Outer fittings on a 1000 m underwater hull need fixing points that don't let the sea in. The hull offers M12 x 1 threaded ports, open to the dry inside, with about 7 mm of thread under a milled flat 24 mm across.

In each port goes one of these pieces. Five of them hold a fitting by an M5 x 12 screw from outside. The other two locate a drop weight, which rests on their top faces and must lift off freely. The fittings have pockets 23.4 mm across and the weight 23.6; in every case the top face must stand 10 mm above the flat.

Sea pressure is 100 bar, 125 in test. The piece must not turn while its M5 screw is tightened to 2 N m. It stays wet for years beside anodised aluminium, on a hull that carries zinc anodes. Seven per vehicle, 70 a year.

The piece is a plug first and a thread second. I turn it from 316 bar and passivate it. By itself 316 can pit in still sea water, under the head and at the seal, and it eats the aluminium wherever the anodising is scratched. The hull's zinc anodes guard both, but only while they have metal contact with stud and tube: check that with a meter after assembly, and renew the anodes before they are spent. The M12 x 1 stem is 7.2 mm long, with a 1.5 mm relief under the head so that the head seats fully.

The head is 23 mm across and 10 mm high, as the pockets ask. Its underside has a groove for a 15 x 2 O-ring, 1.55 mm deep. The ring hugs the groove's inner wall, where the sea presses it, and the metal on both sides of the groove seats on the flat. Pressure only pushes the stud home, so the short thread is enough; thread locker keeps it from turning with its screw.

The M5 hole is blind. It is threaded 9.5 mm deep from the top, and its drill point ends 2 mm below the seal face, which leaves 5 mm of solid stem to hold the sea out. Two flats, 19 mm apart and 5 mm high, take a spanner. A 1 mm chamfer on the rim guides the drop weight.

CAD program (FreeCAD, mm):

```python
"""Hull stud. Plugs a hull port and offers a blind M5 thread"""

import FreeCAD as App
import Part
from FreeCAD import Vector

O_RING_GROOVES = {2: (2.7, 1.55), 3.5: (4.7, 2.9)}  # cord: width and depth of its ISO 3601 groove
PORT_D = 12
PORT_PITCH = 1
PORT_HEAD_D = 23
PORT_STEM, PORT_RELIEF = 7.2, 1.5  # the wall takes five turns, with thread locker; the sea only presses a fitting home
PORT_SEAL_D, PORT_CORD = 15, 2  # the ring hugs the groove's inner wall, where the sea presses it
STUD_HEIGHT, STUD_FLATS, STUD_FLAT_HEIGHT = 10, 19, 5
PITCHES = {3: 0.5, 4: 0.7, 5: 0.8, 6: 1, 8: 1.25}


def turned(*points):
    """A piece that is turned about z: (height, radius) points."""
    corners = [Vector(radius, 0, height) for height, radius in points]
    profile = Part.Face(Part.makePolygon(corners + corners[:1]))
    return profile.revolve(Vector(0, 0, 0), Vector(0, 0, 1), 360)


def tapped(z, thread, depth):
    """The tool for a tapped blind hole that goes down from z."""
    pitch = PITCHES[thread]
    mouth, r = thread / 2, round(thread - pitch, 1) / 2
    drilled = depth + 1.6 * pitch
    return turned(
        (z, 0),
        (z, mouth),
        (z - depth, mouth),
        (z - depth, r),
        (z - drilled, r),
        (z - drilled - 0.6 * r, 0),
    )


def with_seal_groove(fitting, face=0):
    """A port's fitting with the groove for its O-ring."""
    width, depth = O_RING_GROOVES[PORT_CORD]
    base = Vector(0, 0, face)
    outer = Part.makeCylinder(PORT_SEAL_D / 2 + width, depth, base)
    inner = Part.makeCylinder(PORT_SEAL_D / 2, depth, base)
    return fitting.cut(outer.cut(inner))


def port_stem(length=PORT_STEM):
    """The half section of an M12 x 1 stem, from its tip up to the seal face."""
    r, root = PORT_D / 2, PORT_D / 2 - 0.7 * PORT_PITCH
    return [(-length, root), (r - root - length, r), (-PORT_RELIEF, r), (-PORT_RELIEF, root), (0, root)]


def turned_fitting(*head, stem=PORT_STEM):
    """head: the half section above the seal face."""
    return turned((-stem, 0), *port_stem(stem), *head, (head[-1][0], 0))


def turned_hull_stud():
    r = PORT_HEAD_D / 2
    return turned_fitting((0, r), (STUD_HEIGHT - 1, r), (STUD_HEIGHT, r - 1))


stud = with_seal_groove(turned_hull_stud())
for y in (-STUD_FLATS / 2 - PORT_HEAD_D, STUD_FLATS / 2):
    corner = Vector(-PORT_HEAD_D / 2, y, STUD_HEIGHT - STUD_FLAT_HEIGHT)
    stud = stud.cut(Part.makeBox(PORT_HEAD_D, PORT_HEAD_D, STUD_FLAT_HEIGHT, corner))
stud = stud.cut(tapped(STUD_HEIGHT, 5, 9.5))

result = stud.removeSplitter()
Part.show(result)
```
